Needed: 120,000 pieces a year to close the gap where a drone's arm enters its electronics body.

- The arm is a smooth tube, 40 mm outside. It is pushed through from outside once, at assembly, and then stands still apart from vibration.
- The body's wall is 4.1 mm thick, with a round hole of 44.6 mm, concentric with the tube. The wall leans 1° from square to the tube, for the draft of its mould.
- The piece goes into the hole before the arm does, and must stay there while the tube is pushed in.
- It keeps out drifting pesticide, dust and water from a garden hose, in full sun.
- It carries no load; the arm is clamped further in.
- It must go in by hand, without glue or tools.

A grommet that grips the wall's edge holds itself, so it needs no glue. EPDM suits sun and water, and its stretch lets the ring snap in. It is compression moulded: two halves form the groove and a core the bore.

The groove is 3.85 mm wide for the 4.1 mm wall, so its sides press on both faces. The neck is 45 mm across in a 44.6 mm hole, and the bore is 39.6 mm on a 40 mm tube. Rubber 2.7 mm thick is thus squeezed into a gap of 2.3 mm, about 15%, which seals both inside and out. The ring leans 1° with the wall. That shifts its bore by at most 0.14 mm, at the outer end, where it is 0.2 mm tight on each side, so it still touches the tube all round.

The inner lip is 47 mm across and bevelled, so that a thumb can push it through. The outer flange is 50 mm across and stands 7 mm proud. It stops the ring from following the tube inward. The bore's outer end is flared, to lead the tube in.

CAD program (FreeCAD, mm):

```python
"""Root seal. A grommet in the body's wall: z = 0 at the wall's outer face, and z points out along the arm."""

import FreeCAD as App
import Part
from FreeCAD import Vector

BODY_WALL = 4.1
SEAL_D, SEAL_T, SEAL_HOLE = 50, 7, 44.6
TUBE_D = 40

bore, waist, inner, outer = TUBE_D / 2 - 0.2, SEAL_HOLE / 2 + 0.2, -BODY_WALL, -0.25
lip = [(bore, inner - 1.5), (waist, inner - 1.5), (waist + 1, inner - 0.4), (waist + 1, inner), (waist, inner)]
flange = [(waist, outer), (SEAL_D / 2, outer), (SEAL_D / 2, SEAL_T - 1), (SEAL_D / 2 - 1, SEAL_T), (bore + 0.6, SEAL_T), (bore, SEAL_T - 1)]
points = [Vector(x, 0, z) for x, z in lip + flange]
profile = Part.Face(Part.makePolygon(points + points[:1]))
seal = profile.revolve(Vector(0, 0, 0), Vector(0, 0, 1), 360)

result = seal
Part.show(result)
```
